Cooling air for a petrol engine comes from a 184 mm fan on the crankshaft, whose blades run from 62 to 85 mm in front of the crankcase, and this cover leads it into a duct mouth on the crankcase at x = -145 to -60, y = -59 to 92 (x right, y up from the crankshaft's axis). Four M6 threads in the crankcase face lie at (45, 116), (122, 24), (113, -64) and (-161, 0). A hand starter with a 217 mm flange, through which the air enters, sits on the cover 92 mm ahead of the crankcase with three M6 bolts at 101 mm radius, at 30, 150 and 270 degrees, which screw into square nuts welded to the inside of the cover's face, and passes on a 300 N rope pull; an air cleaner stands left of x = -159 from 28 mm forward, and 20,000 covers are needed a year.

Air has to leave the fan on one side only, so the plan is a scroll. The gap round the blades grows from 22 mm on the right to 34 mm below and 56 mm at the duct, and the left wall still clears the air cleaner by about 10 mm.

The face has a 170 mm opening. It overlaps the blade tips by 7 mm all round and stands 6 mm in front of them, which keeps blown air from slipping back to the inlet.

A round platform rises 9 mm above the rest of the face. It gives the starter a flat seat, and its edge stiffens the sheet that takes the rope's pull.

One drawn piece of 1 mm DC01 has no seams to leak or rattle. At this depth it takes two draws, with a 12 mm radius on the shoulder. The sheet would tear at a sharp corner at the platform's foot, so that has a radius of 2 mm outside and 3 mm inside, like the flange's. The flange stands only 3 mm outside the wall, except for 20 mm ears at the crankcase bolts. Holes are pierced after drawing. The program has the starter's bolt holes but doesn't yet have the square nuts welded behind them.

The part in FreeCAD (millimetres):

```python
"""Fan shroud."""

import math
import FreeCAD as App
import Part
from FreeCAD import Vector

CLEAR = {3: 3.4, 4: 4.5, 5: 5.5, 6: 6.6, 8: 9, 10: 11}  # ISO 273 clearance holes
SKIN = 1
SHROUD_H, SHROUD_EYE = 91, 170
SHROUD_EARS = [(45, 116), (122, 24), (113, -64), (-161, 0)]
RECOIL_BOLT_R = 101
RECOIL_TURN = 30


def edges_at(shape, z, reach=200):
    """The edges centred at height z, no farther than reach from the axis in x and y."""
    found = []
    for edge in shape.Edges:
        c = edge.CenterOfMass
        if abs(c.z - z) < 0.1 and abs(c.x) < reach and abs(c.y) < reach:
            found.append(edge)
    return found


def flanged(body, skin, r):
    """A drawn body that runs out into its flange with radius r."""
    size = 500
    slab = Part.makeBox(size, size, 10 + skin, Vector(-size / 2, -size / 2, -10))
    body = body.fuse(slab)
    return body.makeFillet(r - skin, edges_at(body, skin))


def shroud_plan(grow):
    """A scroll round the fan that widens toward the cylinder."""
    corners = {(114, 114): 113, (-148, 114): 25, (-148, -52): 40, (-72, -126): 50, (114, -126): 122}
    points = [Vector(x, y, 0) for x, y in corners]
    arcs = []
    for i, r in enumerate(corners.values()):
        before = (points[i] - points[i - 1]).normalize()
        after = (points[(i + 1) % len(points)] - points[i]).normalize()
        # outward normals of the two sides, and the direction halfway between
        start = Vector(before.y, -before.x, 0)
        end = Vector(after.y, -after.x, 0)
        middle = (start + end).normalize()
        centre = points[i] - middle * (r / middle.dot(start))
        arcs.append([centre + n * (r + grow) for n in (start, middle, end)])

    edges = []
    for i, arc in enumerate(arcs):
        following = arcs[(i + 1) % len(arcs)]
        edges.append(Part.Arc(*arc).toShape())
        edges.append(Part.LineSegment(arc[2], following[0]).toShape())
    return Part.Face(Part.Wire(edges))


def shroud_form(skin):
    level = SHROUD_H - 9 + skin
    scroll = shroud_plan(skin).extrude(Vector(0, 0, level))
    scroll = scroll.makeFillet(12 + skin, edges_at(scroll, level))

    # the conical crown, its skin measured square to the slope
    slope = 3 / (SHROUD_H - 60)
    spread = skin * math.hypot(1, slope)
    top = SHROUD_H + skin
    crown = Part.makeCone(113 + spread, 110 + spread - slope * skin, top - 60, Vector(0, 0, 60))
    crown = crown.makeFillet(3 + skin, edges_at(crown, top))
    crown.rotate(Vector(0, 0, 0), Vector(0, 0, 1), 180)  # turns the cone's seam away from the shoulder

    # the crown's foot is rounded on the flat face, and from there on over the shoulder
    body = scroll.fuse(crown)
    body = body.makeFillet(3 - skin, edges_at(body, level, 95))
    return flanged(body, skin, 3)


def shroud_rim():
    plan = shroud_plan(4)
    plan.translate(Vector(0, 0, -200))
    ears = [Part.makeCylinder(10, 400, Vector(x, y, -200)) for x, y in SHROUD_EARS]
    return plan.extrude(Vector(0, 0, 400)).multiFuse(ears).removeSplitter()


def shroud_holes():
    holes = [Part.makeCylinder(SHROUD_EYE / 2, 200, Vector(0, 0, -100))]
    spots = list(SHROUD_EARS)
    for i in range(3):
        a = math.radians(RECOIL_TURN + i * 120)
        spots.append((RECOIL_BOLT_R * math.cos(a), RECOIL_BOLT_R * math.sin(a)))
    for x, y in spots:
        holes.append(Part.makeCylinder(CLEAR[6] / 2, 200, Vector(x, y, -100)))
    return holes


result = (
    shroud_form(SKIN)
    .cut(shroud_form(0))
    .common(shroud_rim())
    .cut(shroud_holes())
    .removeSplitter()
)
Part.show(result)
```
